Three motors in our robot arm each drive a toothed steel hub, keyed on a 35 mm shaft. I need the piece that stops the hub creeping off the end. The hub's end face stands 0.5 mm beyond the shaft's end, and its bore has a 0.5 mm chamfer. The shaft has a central M8 thread; the screw's head is 13 mm across and 8 high. On two of the three motors the hub continues as a rim round that face, 44 mm inside and 12 deep, and nothing may stand out of it. The teeth are straight, so they give no steady thrust. Count on 80 N, a 0.8 kg hub under a 10 g shock. It runs in grease at up to 4,500 rpm. We need 900 a year.

A plain disc under the M8 screw does this. At 42 mm across it clears the 44 mm rim by 1 mm all round and bears on the hub from 36 mm outward, past the chamfer. It is 3 mm thick, so with the 8 mm head the stack is 11 mm in a recess of 12.

The hole is 9 mm, the normal clearance for M8. 80 N is next to nothing for 3 mm of mild steel, so S235 is enough. The disc is flat with one hole, so it is laser-cut from plate with no tooling, then blackened.

The screw must not be pulled to its full preload. The washer bridges a 0.5 mm gap over the shaft's end and would dish into it. It gives way at about 4.8 kN, which an M8 screw reaches at under 8 N m. So tighten it to 3 N m: that pulls with about 1.9 kN, over 20 times the 80 N. Thread-locker keeps the screw in place instead.

The model, in FreeCAD:

```python
"""Large end washer."""

import FreeCAD as App
import Part
from FreeCAD import Vector

CLEAR = {3: 3.4, 4: 4.5, 5: 5.5, 6: 6.6, 8: 9, 10: 11, 12: 13.5, 16: 17.5}

WASHER_T = 3
d = 42
start = 0
end = WASHER_T
bore_d = CLEAR[8]

base = Vector(0, 0, start)
disc = Part.makeCylinder(d / 2, end - start, base)
bore = Part.makeCylinder(bore_d / 2, end - start, base)

result = disc.cut(bore)
Part.show(result)
```
